Rotary switches cut off the solar strings of an outdoor inverter. Each needs a handle that a gloved hand can turn and whose position shows from a distance.

- Shaft: 10 mm across with two flats 7 mm apart, which face up and down when the switch is on. It ends 23.5 mm out from the wall.
- Round the shaft a nut and washer, 24 mm across, and the switch's bush stand up to 6 mm out from the wall.
- The handle turns 90° anticlockwise to off, against up to 2.5 N·m.
- Two switches sit side by side, 61 mm apart, and may stand in any combination of on and off.
- A cover rim to their right, 43.5 mm from the nearer shaft's axis, reaches 40 mm out from the wall; the handle stays behind it.
- It must not come off by pulling. Sun, rain, and a flame-retardant material.
- 8,000 a year.

Torque and visibility call for a long pointer. The grip reaches 25 mm from the axis at its nose and 34.5 mm at its tail. With both switches off, 61 − 59.5 = 1.5 mm remain between one tail and the other nose, and about 1 mm while they turn. Turning takes about 2.5 N·m / 59.5 mm = 42 N at the ends.

I mould it in PA6-GF30 V0, in a UV-stabilised grade, as the plain one grows brittle in the sun. It is 30 mm high, with walls of about 2.5 mm. The grip is cored out on both sides of the hub, and a ridge outside thickens the end wall of its tail. A 48 mm disc, hollow to 6.5 mm, covers nut and bush.

The shaft's seat is 16 mm deep and drafted: 0.4 mm of play at its mouth, 0.12 at the shaft's tip. Over its whole depth the flats would press on it with about 9 MPa on average. The draft makes them bear near the shaft's tip first: if only the last 4 mm carry, it is 9.2 × 16 / 4 = 37 MPa on average and, as it rises from nothing at the flats' middle, 2 × 37 = 74 MPa at their edges. Moist PA6-GF30 stands about 100 MPa at room temperature but less in hot sun, where the seat may dent until more of its depth carries. Moist samples at 70 °C must still take 2.5 N·m without slipping on the shaft. Above the shaft the hub is cored on.

A 3.9 mm hole in the side, drilled in a jig, takes a threaded insert for the set screw that stops the knob from being pulled off.

The part in build123d (millimetres):

```python
"""Knob. Its rim lies on z = 0, 1 mm out from the wall; z points away from the wall, and y up when the switch is on."""

from collections import namedtuple
from build123d import *

ROOT_R = 0.8  # inside corners of mouldings and castings
KNOB_D = 48
Grip = namedtuple("Grip", "nose tip waist tail end")  # nose and tail are lengths from the axis, the others half widths
GRIP_BASE, GRIP_TOP = Grip(25, 2, 10.5, 34.5, 6.5), Grip(20, 1.5, 7.5, 30, 5)
KNOB_DISC = 9
KNOB_H = 30
KNOB_WALL = 2.5
KNOB_SCREW_Z = 12.5
INSERT_DRILL = 3.9
SHAFT_D = 10
SHAFT_FLATS = 7
SHAFT_SEAT = 16
SHAFT_PLAY = (0.52, 0.12)  # in the knob's drafted seat: level with its rim, and at the shaft's tip
UP = (Align.CENTER, Align.CENTER, Align.MIN)


def creases(part, inside):
    """The edges at which two faces form an inside or an outside corner, without those on z = 0, where the tool parts."""
    sides = {}
    for face in part.faces():
        for edge in face.edges():
            sides.setdefault(edge, []).append(face.normal_at(edge @ 0.5))
    sharp = {edge: n for edge, n in sides.items() if len(n) == 2 and n[0].get_angle(n[1]) > 30 and abs(edge.center().Z) > 0.01}
    return [edge for edge, (a, b) in sharp.items() if part.solid().is_inside(edge @ 0.5 + 0.1 * (a - b)) == inside]


def grip_outline(sizes, inset=0):
    nose, tip, waist, tail, end = sizes
    nose, tip, waist, tail, end = nose - 1.4 * inset, max(tip - inset, 1), waist - inset, tail - inset, end - inset
    with BuildSketch() as outline:
        with BuildLine():
            for s in (-1, 1):
                TangentArc((s * waist, 0), (s * tip, nose), tangent=(0, 1))
                TangentArc((s * waist, 0), (s * end, -tail), tangent=(0, -1))
            Line((-tip, nose), (tip, nose))
            Line((-end, -tail), (end, -tail))
        make_face()
    return outline.sketch


def shaft_section(play=0):
    with BuildSketch() as section:
        Circle((SHAFT_D + play) / 2)
        Rectangle(2 * SHAFT_D, SHAFT_FLATS + play, mode=Mode.INTERSECT)
    return section.sketch


def knob_moulding():
    roof, hollow, hub = KNOB_H - KNOB_WALL, KNOB_DISC - KNOB_WALL, SHAFT_FLATS / 2 + KNOB_WALL
    with BuildPart() as grip:
        loft([grip_outline(GRIP_BASE), Plane.XY.offset(KNOB_H) * grip_outline(GRIP_TOP)], ruled=True)
        fillet(creases(grip.part, False), 1.2)
    with BuildPart() as pockets:  # the grip is cored out on both sides of the hub
        loft([grip_outline(GRIP_BASE, KNOB_WALL), Plane.XY.offset(roof) * grip_outline(GRIP_TOP, KNOB_WALL)], ruled=True)
        with BuildSketch(Plane.YZ):
            Polygon((-hub, 0), (hub, 0), (hub + 0.3, KNOB_H), (-hub - 0.3, KNOB_H), align=None)
        extrude(amount=KNOB_D / 2, both=True, mode=Mode.SUBTRACT)
    with BuildPart() as knob:
        with BuildSketch():
            Circle(KNOB_D / 2)
        extrude(amount=KNOB_DISC, taper=2)
        fillet(knob.edges().group_by(Axis.Z)[-1], 2)
        add(grip.part)
        fillet(creases(knob.part, True), ROOT_R)
        with BuildPart():  # a ridge down the outside of the tail's end
            with BuildSketch(Plane.YZ):
                Polygon((1 - GRIP_BASE.tail, 0), (1 - GRIP_TOP.tail, roof), (1 - GRIP_BASE.tail, roof - 6), (-GRIP_BASE.tail, 0), align=None)
            extrude(amount=KNOB_WALL, both=True)
            with BuildSketch(Plane.XZ):
                Trapezoid(KNOB_WALL, roof, 89, align=(Align.CENTER, Align.MIN))
            extrude(amount=KNOB_D, mode=Mode.INTERSECT)
        fillet(creases(knob.part, True), ROOT_R)
        with BuildPart(mode=Mode.SUBTRACT) as room:  # for the isolator's nut
            with BuildSketch():
                Circle(KNOB_D / 2 - KNOB_WALL)
            extrude(amount=hollow, taper=2)
            fillet(room.edges().group_by(Axis.Z)[-1], ROOT_R)
        add([pocket.fillet(ROOT_R, creases(pocket, False)) for pocket in pockets.solids()], mode=Mode.SUBTRACT)
        loft([shaft_section(SHAFT_PLAY[0]), Plane.XY.offset(hollow + SHAFT_SEAT) * shaft_section(SHAFT_PLAY[1])], ruled=True, mode=Mode.SUBTRACT)
        with BuildPart(mode=Mode.SUBTRACT) as pin:  # the hub is cored on above the shaft's shoulder
            with BuildSketch(Plane.XY.offset(hollow + SHAFT_SEAT)):
                SlotOverall(SHAFT_D - 0.2, SHAFT_FLATS - 2)
            extrude(amount=roof - hollow - SHAFT_SEAT, taper=1)
            fillet(pin.edges().group_by(Axis.Z)[-1], ROOT_R)
    return knob.part


with BuildPart() as knob:
    add(knob_moulding())
    with Locations(Location((0, 0, KNOB_SCREW_Z), (0, -90, 0))):  # for the set screw's insert
        Cylinder(INSERT_DRILL / 2, KNOB_D / 2, align=UP, mode=Mode.SUBTRACT)

result = knob.part
```
